Six upright rods are the only columns of a delta 3D printer, and this piece joins their tops. Heights are from its underside, positions from the machine's centre for the rear tower (y outward); the towers repeat at 120°.

- Rods: 8 mm, ends chamfered 1 mm and tapped M3, at x ±22.5, y 147, ending at height 9. They are free for 473 mm below and must not tilt in this piece.
- Belt return: two flanged bearings, 10 mm (flange 11.5), on an M3 screw along y; stack 8.5 mm long, centred at x 0.4, y 147, height 3.3. The belt pulls down with 40 N, or up to 2 x 47 = 94 N if the motor stalls while lifting.
- Home switch, 12.8 x 6.5 x 5.8 mm, at x 13.3, y 147, standing 2 mm out below.
- The switch's current runs through its tower's two rods, which must stay insulated from each other. A wire runs from a solder tag, 3 mm wide and held by an M3 screw on each rod's end, to the switch, out of sight under a removable lid.
- Carriages rise to 3 mm below the underside.
- Room temperature; 3,000 a year.

If this frame only located the rods, the six would resist sway with 7 N/mm; held against tilting they reach 28 N/mm in the ideal case. So each rod is bonded into a socket 9 mm deep, drilled to 8.2 mm to leave room for epoxy. A cone at the socket's end sits on the rod's chamfer, so that the belt's pull does not hang on the glue alone.

The plan is a triangular ring, 11 mm thick with bars 20 mm wide. It prints flat on its underside, so the wiring trays open upward. Nothing here gets warm, and plastic insulates the rods from each other, so PLA will do.

Each tray's floor lies at 7.4 mm, with a ledge for a 1 mm lid. Bosses of 12.4 mm carry the rod sockets up through the tray. The belt bearings run in a slot of 16 x 9.7 mm, where raised pads touch only their inner rings, and a kerb keeps wires off the belt. Two 3 mm holes per corner take a jig's pins while the epoxy sets.

The model, in FreeCAD:

```python
"""Top frame."""

import math

import FreeCAD as App
import Part
from FreeCAD import Vector

TOWER_TURNS = (120, 240, 0)  # A front left, B front right, C rear
TOWER_R, ROD_PITCH = 147, 45
SIDES = (-1, 1)
PUSH_FIT = 0.2
SLIDE_FIT = 0.3
EDGE_BREAK = 0.3
M3_CLEAR = 3.4
M3_HEAD_CLOSE = 6
M3_NUT, M3_WASHER = (5.5, 2.4, 4), (3.2, 7, 0.5)  # across flats, hexagon, height with its nylon ring; bore, diameter, thickness
SMALL_PILOT = 1.8
SIDE = 104
CORNER_R = 38
ROD_D = 8
ROD_L = 525
ROD_Z = 10
ROD_CHAMFER = 1
SPACER_D = ROD_D - 2 * ROD_CHAMFER
SPACER_L = 3
TOP_Z, TOP_T, TOP_BAR, TOP_INNER_R = 526, 11, 20, 32
GLUE_GAP, ROD_BOSS_D = 0.2, 12.4  # a rod socket's play for epoxy, as drilled in a jig, and its boss in the wiring tray
JIG_HOLE_AT, JIG_HOLE = (26, 140), (3, 6)  # under the top frame, beside each rod: diameter, depth
ROD_SOCKET, TOP_INNER_Y = ROD_Z + ROD_L - TOP_Z, 2 * (SIDE - TOP_BAR) - TOP_INNER_R
TRAY_FLOOR, TRAY_Y, TRAY_RIM, TRAY_LEDGE, COVER_T = 7.4, 141.5, 3, 1.2, 1  # wiring tray in each corner
COVER_SCREW = (-12.6, 145.3)
COVER_PILOT_L = 5.6
TAG_W = 3
TOP_TAG_TURN = 40
IDLER_Z, IDLER_SLOT, IDLER_NUT_Y, IDLER_GAP = 529.3, (16, 9.7), 154, M3_WASHER[2]
IDLER_HEAD_Y, IDLER_HOLE_L = TOP_INNER_Y + 1, 27
HOME_X, HOME_OUT, HOME_LEDGE = 13.3, 2, 0.9  # home switch: place, how far its case stands out of the frame, and its seat
BELT_PITCH = 2
BELT_LAND = 0.26
BELT_TOOTH = (0.58, 0.3, 0.7)
PULLEY_TEETH = 20
PITCH_R = PULLEY_TEETH * BELT_PITCH / (2 * math.pi)
BEARING_D = 10
BEARING_W = 4
BEARING_RACE = 5.2
IDLER_R = BEARING_D / 2 + BELT_LAND + BELT_TOOTH[2]
IDLER_X = PITCH_R - IDLER_R  # keeps the driven strand plumb
SEAM = 0.4
SWITCH_L = 12.8
SWITCH_H = 6.5
SWITCH_T = 5.8
X, Y, Z = Vector(1, 0, 0), Vector(0, 1, 0), Vector(0, 0, 1)


def polar(radius, angle):
    """A point in plan at that distance and angle from the centre."""
    return Vector(radius * math.cos(math.radians(angle)), radius * math.sin(math.radians(angle)), 0)


def triangle(side, radius, z=0):
    """The machine's plan: three sides at that distance from the centre, with round corners."""
    corners = []
    for angle in (90, 210, 330):
        centre = polar(2 * (side - radius), angle) + Vector(0, 0, z)
        corners.append([centre + polar(radius, angle + turn) for turn in (-60, 0, 60)])
    edges = []
    for i, corner in enumerate(corners):
        edges.append(Part.Arc(*corner).toShape())
        edges.append(Part.LineSegment(corner[2], corners[(i + 1) % 3][0]).toShape())
    return Part.Face(Part.Wire(edges))


def corner_segment(inset, start, z=0):
    """What lies beyond y = start in the rear corner, inset from the outline."""
    segment = triangle(SIDE - inset, CORNER_R - inset, z).extrude(Vector(0, 0, TOP_T))
    segment = segment.common(Part.makeBox(2 * SIDE, SIDE, TOP_T, Vector(-SIDE, start, z)))
    edges = [e for e in segment.Edges if e.BoundBox.ZLength > 1 and abs(e.CenterOfMass.y - start) < 0.01]
    return segment.makeFillet(1, edges)


def half_section(points):
    """A profile of (radius, z) points, to be revolved about z."""
    return Part.Face(Part.makePolygon([Vector(r, 0, z) for r, z in points + points[:1]]))


def rod_seat(play, depth):
    """The room for a rod, which runs up z from its end face, and for the tag's screw beyond that face. The frame uses it upside down."""
    narrow, wide = (SPACER_D + PUSH_FIT) / 2, (ROD_D + play) / 2
    section = half_section([(0, -SPACER_L), (narrow, -SPACER_L), (narrow, PUSH_FIT / 2), (wide, ROD_CHAMFER + play / 2), (wide, depth - EDGE_BREAK), (wide + EDGE_BREAK, depth), (0, depth)])
    return section.revolve(Vector(), Z, 360)


def block(length, width, height, x, y):
    """A box that stands on z = 0, centred on x and y."""
    return Part.makeBox(length, width, height, Vector(x - length / 2, y - width / 2, 0))


def on_towers(*shapes):
    """Copies of the rear tower's shapes at all three towers."""
    return [shape.rotated(Vector(), Z, turn) for turn in TOWER_TURNS for shape in shapes]


RODS = [Vector(side * ROD_PITCH / 2, TOWER_R, 0) for side in SIDES]  # at the rear tower

idler_z, stack = IDLER_Z - TOP_Z, 2 * BEARING_W + IDLER_GAP
switch_floor = SWITCH_H - HOME_OUT

tray = corner_segment(TRAY_RIM + TRAY_LEDGE, TRAY_Y, TRAY_FLOOR)
for rod, side in zip(RODS, SIDES):  # leaves bosses that carry the rods' sockets up to the cover
    centre = rod + Vector(0, 0, TRAY_FLOOR)
    back, front = centre + Y * (ROD_BOSS_D / 2), centre - Y * (ROD_BOSS_D / 2)
    out = X * (side * ROD_BOSS_D)
    arc = Part.Arc(back, centre - X * (side * ROD_BOSS_D / 2), front).toShape()
    sides = Part.makePolygon([front, front + out, back + out, back])
    boss = Part.Face(Part.Wire([arc] + sides.Edges)).extrude(Vector(0, 0, TOP_T))
    tray = tray.cut(boss)

frame = triangle(SIDE, CORNER_R).extrude(Vector(0, 0, TOP_T))
frame = frame.cut(triangle(SIDE - TOP_BAR, TOP_INNER_R).extrude(Vector(0, 0, TOP_T)))
frame = frame.makeChamfer(SEAM, [e for e in frame.Edges if e.BoundBox.ZLength < 1])

# wiring tray and the seat of its cover
frame = frame.cut(on_towers(tray))
frame = frame.cut(on_towers(corner_segment(TRAY_RIM, TRAY_Y - TRAY_LEDGE, TOP_T - COVER_T)))

# the rods are bonded in and hold the frame square; the cones share the belts' pull with the glue
seat = rod_seat(GLUE_GAP, ROD_SOCKET).rotated(Vector(), X, 180)
frame = frame.cut(on_towers(*[seat.translated(rod + Vector(0, 0, ROD_SOCKET)) for rod in RODS]))

# ways for the tags
tag_w = TAG_W + 2 * SLIDE_FIT
way = Part.makeBox(ROD_BOSS_D, tag_w, COVER_T, Vector(0, -tag_w / 2, 0))
frame = frame.cut(on_towers(*[way.rotated(Vector(), Z, 90 + side * TOP_TAG_TURN).translated(rod + Vector(0, 0, ROD_SOCKET)) for rod, side in zip(RODS, SIDES)]))

# a jig's pins hold the frame here while the epoxy sets
frame = frame.cut(on_towers(*[Part.makeCylinder(JIG_HOLE[0] / 2, JIG_HOLE[1], Vector(side * JIG_HOLE_AT[0], JIG_HOLE_AT[1], 0)) for side in SIDES]))

# a kerb round the idler's slot keeps the wires off the belt
kerb = block(IDLER_SLOT[0] + 2 * TRAY_LEDGE, IDLER_SLOT[1] + 2 * TRAY_LEDGE, TOP_T - COVER_T, IDLER_X, TOWER_R)
frame = frame.fuse(on_towers(kerb)).removeSplitter()
frame = frame.cut(on_towers(block(IDLER_SLOT[0], IDLER_SLOT[1], TOP_T, IDLER_X, TOWER_R)))

# pads for the inner rings
pads = [Part.makeCone(BEARING_RACE / 2, idler_z - 0.1, (IDLER_SLOT[1] - stack) / 2, Vector(IDLER_X, TOWER_R + side * stack / 2, idler_z), Y * side) for side in SIDES]
frame = frame.fuse(on_towers(*pads)).removeSplitter()

# the idler's screw, head first
head_l = IDLER_HEAD_Y - TOP_INNER_Y
frame = frame.cut(on_towers(Part.makeCylinder(M3_HEAD_CLOSE / 2, 2 * head_l, Vector(IDLER_X, TOP_INNER_Y - head_l, idler_z), Y)))
frame = frame.cut(on_towers(Part.makeCylinder(M3_CLEAR / 2, IDLER_HOLE_L, Vector(IDLER_X, TOP_INNER_Y, idler_z), Y)))

# nut pocket
nut_w, nut_l = M3_NUT[0] + PUSH_FIT, M3_NUT[2] + PUSH_FIT
frame = frame.cut(on_towers(Part.makeBox(nut_w, nut_l, TRAY_FLOOR, Vector(IDLER_X - nut_w / 2, IDLER_NUT_Y, 0))))

# cover screw
frame = frame.cut(on_towers(Part.makeCylinder(SMALL_PILOT / 2, COVER_PILOT_L, Vector(*COVER_SCREW, TRAY_FLOOR - COVER_PILOT_L))))

# home switch
frame = frame.cut(on_towers(block(SWITCH_T + PUSH_FIT, SWITCH_L + PUSH_FIT, switch_floor, HOME_X, TOWER_R)))
frame = frame.cut(on_towers(block(SWITCH_T + PUSH_FIT, SWITCH_L - 2 * HOME_LEDGE, TRAY_FLOOR, HOME_X, TOWER_R)))

result = frame.removeSplitter()
Part.show(result)
```
